Each track wheel of a pool robot is open on its outer side, where leaves and hair would get in. Design the cover; 80,000 a year. Datum: wheel axis, at the rim's outer edge, mm.
- Rim: bore 156 at its edge.
- Web: outer face 18.3 deep, 3 thick, with three slots at 120°, each 7.4 wide and reaching from radius 41.15 to 45.15.
- Track: its edge lies 0.3 inside the datum; its teeth reach in to radius 81, its tread out to 90. The cover must not touch the ground.
- A trim piece will be welded on outside, with three 3 mm pegs, 2.7 long, at radius 56, each 3° anticlockwise of a slot as seen from outside. It hides everything in line with the slots out to radius 57.
- Outward room: 10.
- Behind the web: as the wheel turns, its slots pass gears that lie 25.5 deep and, from radius 47 outward, a screw head 24.1 deep.
- It goes on by hand, stays on in use, and can be prised off to reach the axle's screw.
- Sun and chlorinated water.

A snap-on cover needs no screws at 80,000 a year, so this is one ASA moulding that stands up to sun. The plate is 2.7 mm thick. Its radius of 83 mm covers the ends of the track's teeth, yet stays 7 mm inside the tread.

A ring 4 mm deep centres it in the rim with 0.2 mm of play. Three hooks, 2 mm thick, pass through the web's slots and catch 0.7 mm behind it. They end 24.2 mm deep, 1.3 mm short of the gears, and reach out to radius 45.85, 1.1 mm short of the screw head. Bending 0.7 mm over 21.4 mm strains them 1.5 x 2 x 0.7 / 21.4² = 0.5%, which ASA takes repeatedly. The barbs' holding faces slope by 0.3 mm so that a lever can free them; with friction that is close to locking, so it must be tested.

Blades of the mould pass through three windows in the plate to form the barbs, which saves slides. The trim piece hides the windows, and three 3.1 mm holes take its pegs.

The model, in build123d:

```python
"""Wheel disc."""

import math
from functools import cache
from build123d import *

ADD, CUT = Mode.ADD, Mode.SUBTRACT
WALL = 3
DRAFT = 1
SHUT_OFF = 3
TRACK_R = 90
LUG_H = 3
BAND = 3
RIM_R = TRACK_R - LUG_H - BAND
TOOTH_H = 3
WEB_Z = 18
WHEEL_W = 36.3
DISC_R, DISC_T = 83, 2.7
HOOK_R, HOOK_ANGLE, HOOK_W, HOOK_T, BARB, BARB_RAMP = 45, -11, 7, 2, 0.7, 0.3  # the disc's hooks
HOOK_ROOT_W = HOOK_W + 2 * (WHEEL_W - WEB_Z) * math.tan(math.radians(SHUT_OFF))
STAR_PEG_R, STAR_PEG_ANGLE = 56, -8


def lean(height, angle=DRAFT):
    return abs(height) * math.tan(math.radians(angle))


def boss(at, d, h, draft=DRAFT, mode=ADD):
    """Round, d at its root and drawn in by the draft; a negative h grows downward."""
    how = dict(align=(Align.CENTER, Align.CENTER, Align.MIN), rotation=(0 if h > 0 else 180, 0, 0), mode=mode)
    with Locations(*at):
        if draft:
            Cone(d / 2, d / 2 - lean(h, draft), abs(h), **how)
        else:
            Cylinder(d / 2, abs(h), **how)


def bore(at, d, h, draft=0):
    boss(at, d, h, draft, CUT)


def pad(at, w, l, h, r=0, draft=DRAFT, mode=ADD):
    """Oblong, w by l at its root with corners r, and drawn in by the draft."""
    with BuildSketch(mode=Mode.PRIVATE) as plan:
        RectangleRounded(w, l, r) if r else Rectangle(w, l)
    block = extrude(plan.sketch, amount=abs(h), taper=draft, mode=Mode.PRIVATE)
    with Locations(*at):
        add(block, rotation=(0 if h > 0 else 180, 0, 0), mode=mode)


def pocket(at, w, l, h, r=0, draft=DRAFT):
    pad(at, w, l, h, r, draft, CUT)


def outline(points, plane=Plane.XY, r=0):
    """A closed polygon as a face that looks along the plane's Z."""
    turn = sum(a[0] * b[1] - a[1] * b[0] for a, b in zip(points, [*points[1:], points[0]]))
    with BuildSketch(plane, mode=Mode.PRIVATE) as plan:
        Polygon(*[p[:2] for p in (points if turn > 0 else points[::-1])], align=None)
        if r:
            fillet(plan.vertices(), r)
    return plan.sketch


def turned(points, mode=ADD):
    """A profile of radius and height, revolved about Z."""
    revolve(outline(points, Plane.XZ), Axis.Z, mode=mode)


def ring_of(count, radius, z, start=0):
    return [Rot(0, 0, start + 360 * k / count) * Pos(radius, 0, z) for k in range(count)]


def star_pegs(z):
    return ring_of(3, STAR_PEG_R, z, STAR_PEG_ANGLE)


@cache
def make_disc():
    catch, seat = WEB_Z - WALL - WHEEL_W - 0.1, RIM_R - TOOTH_H - 3.2
    root = HOOK_R - lean(catch, 0.6)
    with BuildPart() as hook:
        extrude(outline([(root - HOOK_T, 0), (root, 0), (HOOK_R, catch), (HOOK_R + BARB + 0.15, catch - BARB_RAMP), (HOOK_R + BARB + 0.1, catch - BARB_RAMP - 0.4),
                         (HOOK_R - 0.6, catch - 2.8), (HOOK_R - HOOK_T, catch - 2.8)], Plane.XZ), amount=HOOK_W, both=True)
        pad([(HOOK_R, 0, 0)], 12, HOOK_ROOT_W, catch - 3, 0, SHUT_OFF, Mode.INTERSECT)
    with BuildPart() as disc:
        turned([(0, 0), (seat - 2, 0), (seat - 1.9, -4), (seat - 0.5, -4), (seat, -0.5), (seat, 0), (DISC_R, 0), (DISC_R - 0.1, DISC_T + 0.7), (DISC_R - 6, DISC_T + 0.7), (DISC_R - 9, DISC_T), (0, DISC_T)])
        fillet(disc.edges().filter_by(GeomType.CIRCLE).group_by(Axis.Z)[-1].sort_by(SortBy.RADIUS)[-1], 2)
        pocket(ring_of(3, root + 1.75, 0, HOOK_ANGLE), 3.5, HOOK_ROOT_W, DISC_T, 0, 0)
        with PolarLocations(0, 3, HOOK_ANGLE):
            add(hook.part)
        bore(star_pegs(0), 3.1, DISC_T)
    return disc.part


result = make_disc()
```
